Castors with a single threaded stem are fitted under a robot's plastic chassis. When one hits a step, the stem would tear a plain plastic wall. Design the piece that spreads this load.

- Castor: M8 stem, 15 mm long; its head bears on a ring 27 mm across. The stem also takes a 1.6 mm washer and a nut 9.2 mm high.
- Chassis: a round well, 73.6 mm across at its roof, with a 1.5 mm radius in the corner. The roof has a 19 mm hole for the nut.
- Four cored holes in the roof, on a 60 mm circle round the stem and 90 degrees apart, for 3.5 mm thread-forming screws driven from below.
- Worst load: a tilting moment of 14 N m from any side, when a 5 mm step is hit at full speed.
- Dry floors.
- Quantity: 4,000 a year.

The piece must turn a moment on one stem into small forces on plastic. A flat steel disc does that. I cut it by laser from 3 mm galvanised sheet, with no bends and no further coating.

It is 70 mm across, as wide as the flat of the roof allows inside the corner radius. The wider the disc, the lower the forces. Under 14 N m its rim presses on the roof at one side, and the far two screws hold it 56 mm away: 14,000/(2 × 56) = 125 N each. Tilted along a diagonal, the farthest screw takes about 140 N.

The disc bends most beside the castor's head, where 250 N acts at 21.5 mm: 5,375/(64 × 3²/6) = 56 MPa. That is well within mild steel.

Thickness is also limited by the stem: 3 + 1.6 + 9.2 = 13.8 mm of its 15 are used.

The centre hole is 8.4 mm. Four 3.9 mm holes give the screws some room for the scatter of the moulding.

The part in CadQuery (millimetres):

```python
"""Castor plate. ."""

import cadquery as cq

CLEAR_35 = 3.9
CASTOR_PLATE_D = 70
CASTOR_PLATE_T = 3
CASTOR_RING = 60
STEM_HOLE = 8.4

result = (
    cq.Workplane("XY")
    .circle(CASTOR_PLATE_D / 2)
    .circle(STEM_HOLE / 2)
    .polarArray(CASTOR_RING / 2, 45, 360, 4)
    .circle(CLEAR_35 / 2)
    .extrude(CASTOR_PLATE_T)
)
```
